A track's front wheel is moved fore and aft to tension the track. Design the piece on its axle between hull and wheel. The datum is the hull's outer face and the axle's centre.

- The axle is 25 mm across and passes through a hull slot 25.2 mm high, moving 15 mm either way from the slot's middle.
- The wheel bearing's inner ring, 25 mm bore, is held 59 mm from the hull.
- A rubber lip seal for a 30 mm shaft runs on this piece from 52 to 59 mm.
- An M10 screw, its axis 12.5 mm from the hull, pushes toward the axle with about 1.5 kN. The screw's block starts 39 mm behind the slot's middle.
- An end screw clamps the stack with about 20 kN.
- Wet soil; 120 pieces a year.

The hull end must bridge a slot, while the wheel end must fit a 30 mm seal. So the piece is a sleeve with a collar, turned from stainless 420 bar and hardened to about 50 HRC. This steel stands wet soil without plating, which the seal would wear through.

The collar is 46 mm across and overlaps the slot by about 10 mm above and below. With the axle fully back it still clears the screw's block by 1 mm. It is 18 mm thick because the M10 screw's tip covers 7.5 to 17.5 mm from the hull, and the whole tip should bear on it.

The rest is 30 mm across, which is the seal's running surface, and ends 59 mm from the hull against the bearing's inner ring. The bore is 25.3 mm, so it slides on the axle. Inside its chamfers the thin end's face has 134 mm²: 20,000 / 134 = 150 MPa under the clamping force.

The seal sets the steel and the finish. A lip seal needs 45 HRC or more; zinc-plated S235 would be cheaper, but has only about 120 HB under its thin zinc, and grit from the wet soil would wear a groove under the lip. Turning marks can pump water past it, so after hardening the surface from 50 to 59 mm is plunge-ground to 30 h11 and Ra 0.2 to 0.8 µm.

CAD program (CadQuery, mm):

```python
"""Idler spacer. Its collar is clamped on the hull's side and takes the inner tension screw."""

import cadquery as cq

TRACK_X = 261
WHEEL_WEB = 56
AXLE_D = 25
SPACER_D = 30
COLLAR_D = 46
HULL_X = 174

INNER_SPACER_L = TRACK_X - WHEEL_WEB / 2 - HULL_X
length = INNER_SPACER_L
collar_d = COLLAR_D
collar_t = 18

bore, r = AXLE_D / 2 + 0.15, SPACER_D / 2  # r is hardened, and plunge-ground from z = 50 to the end for the lip seal
result = (
    cq.Workplane("XZ")
    .moveTo(bore + 0.3, 0)
    .lineTo(collar_d / 2 - 0.5, 0)
    .lineTo(collar_d / 2, 0.5)
    .lineTo(collar_d / 2, collar_t - 0.5)
    .lineTo(collar_d / 2 - 0.5, collar_t)
    .lineTo(r + 1, collar_t)
    .tangentArcPoint((r, collar_t + 1), relative=False)
    .lineTo(r, length - 0.5)
    .lineTo(r - 0.5, length)
    .lineTo(bore + 0.3, length)
    .lineTo(bore, length - 0.3)
    .lineTo(bore, 0.3)
    .close()
    .revolve(360, (0, 0, 0), (0, 1, 0))
)
```
